An opening in the underside of an SSD gives access to test pads, and has to be closed in normal use and opened now and then for service. The opening is 3.8 × 7.4 mm through a wall 1.7 mm thick; round it, on the outside, is a recess 6.5 × 10.4 mm and 0.7 mm deep. Nothing may stand out of the recess, and the circuit board is 2.9 mm above the outer face. There is no load beyond handling, and no sealing is asked for. The yearly number is 200,000.

It should go in with a push, stay, and come out without damage to the wall, so I mould it in a soft TPE that lets its barbs fold.

The head is 6.3 × 10.2 × 0.7 mm, which fills the recess flush with 0.1 mm of gap all round. A neck of 3.8 × 7.3 mm passes through the opening. Beyond the wall a barb stands out 0.35 mm on each long side, with a sloped end that leads it in. The whole plug is 2.5 mm high, so it stays 0.4 mm clear of the board.

The barbs have the same section along their whole length. The tool can therefore open along them, and needs no slide for the undercut. Two notches, 3.6 mm long and 0.5 mm deep, in the head's short edges take a pick for prying it out.

The part in OpenSCAD (millimetres):

```openscad
// Service plug.

$fn = 96;

PORT_L = 6.3;
PORT_W = 10.2;
NECK_L = 3.8;
NECK_W = 7.4;
PORT_SEAT = 0.7;
PORT_TOP = 1.7;

eps = 0.01;

// A flat plate with rounded corners: the plug's head.
module make_flat(length, width, corner, thickness) {
    linear_extrude(thickness)
        offset(r = corner)
            square([length - 2 * corner, width - 2 * corner], center = true);
}

// pry notches
module notches() {
    for (y = [-PORT_W / 2, PORT_W / 2])
        translate([0, y, PORT_SEAT / 2])
            cube([3.6, 1, PORT_SEAT + 2 * eps], center = true);
}

// neck and barbs
module barbs() {
    neck = NECK_L / 2;
    profile = [
        [neck, PORT_SEAT - eps],  // sunk into the head
        [neck, PORT_TOP],
        [neck + 0.35, PORT_TOP],
        [neck + 0.35, PORT_TOP + 0.3],
        [neck - 0.2, PORT_TOP + 0.8],
    ];
    mirrored = [for (i = [len(profile) - 1 : -1 : 0]) [-profile[i][0], profile[i][1]]];

    rotate([90, 0, 0])
        linear_extrude(NECK_W - 0.1, center = true)
            polygon(concat(profile, mirrored));
}

module plug() {
    difference() {
        make_flat(PORT_L, PORT_W, 0.5, PORT_SEAT);
        notches();
    }
    barbs();
}

plug();
```
